A toy robot has a round push button in the middle of its chest. A child presses it to make the robot speak. We need 100,000 a year.

Heights are from the inner face of the chest panel, positive outward.
- The panel is 3.2 mm thick here, with a 20.5 mm round hole.
- Behind the hole, a 23.1 mm round recess leaves room for whatever keeps the button in.
- A small switch sits on the hole's axis. Its plunger is 3.5 mm across, its tip is at -4.8 mm, and it travels 0.25 mm.
- The switch must not be held down at rest.
- The button goes in from behind, before the switch, and must not come out through the front.
- It should stand proud enough to find by touch, and match the white shell.

It is one round ABS moulding, so it can go in at any angle. The cap is 20 mm across, which leaves 0.5 mm in the hole. A flange 22.4 mm across and 1.2 thick stops it behind the panel.

A central stem reaches down to -4.4 mm. That leaves 0.4 mm before the plunger, so the switch is free at rest, and a full press moves the button 0.65 mm. The switch itself keeps the button from falling inward.

The face rises in steps to 5.7 mm, 2.5 mm proud of the panel, and is still 1.85 mm proud when pressed. Solid, the cap would sink as it cooled, so it is hollow from behind: the side is about 1.5 mm thick and the roof 2.3 at most. The stem tapers from 3.4 to 3.2 mm to leave the mould. If it were solid, so thick a root under a 2.3 mm roof would leave a sink mark in the middle of the face. So the stem has a hole from its tip, 7.8 mm deep and narrowing from 1.6 to 1.4 mm, which leaves it a wall of 0.8 to 1 mm. The ring at its tip still lands on the 3.5 mm plunger. The gate is on the flange's edge, where the panel hides it.

The model, in CadQuery:

```python
"""Chest button. Its flange lies against the chest panel's inner face, z = 0.
BUTTON_FACE (the panel's outer face) and BUTTON_BOARD (the switch's board) are measured from the torso's seam, 55.4 mm behind that."""

import cadquery as cq

BUTTON_D = 20
BUTTON_FACE = 58.6
BUTTON_RIM = 1.2
BUTTON_LIP = 3.2  # from the panel's outer face to the button's flange
BUTTON_BOARD = 45.6
SWITCH_H, BUTTON_SLACK = 5, 0.4  # the tactile switch behind the button, and the gap before it

stem = BUTTON_BOARD + SWITCH_H + BUTTON_SLACK - (BUTTON_FACE - BUTTON_LIP)  # its tip; a hole runs from there to the roof, so that the face doesn't sink
face = ((BUTTON_D / 2 - 0.1, 0.8), (BUTTON_D / 2 - 1, 1.5), (6.8, 1.7), (6.4, 2.2), (0, 2.5))
button = (
    cq.Workplane("XZ")
    .polyline([
        (0, BUTTON_LIP + 0.2),
        (0.7, BUTTON_LIP + 0.2),
        (0.8, stem),
        (1.6, stem),
        (1.7, BUTTON_LIP + 0.2),
        (8.3, BUTTON_LIP + 0.2),
        (8.5, -BUTTON_RIM),
        (BUTTON_D / 2 + BUTTON_RIM, -BUTTON_RIM),
        (BUTTON_D / 2 + BUTTON_RIM, 0),
        (BUTTON_D / 2, 0),
        *((r, BUTTON_LIP + z) for r, z in face),
    ])
    .close()
    .revolve(360, (0, 0), (0, 1))
)

result = button
```
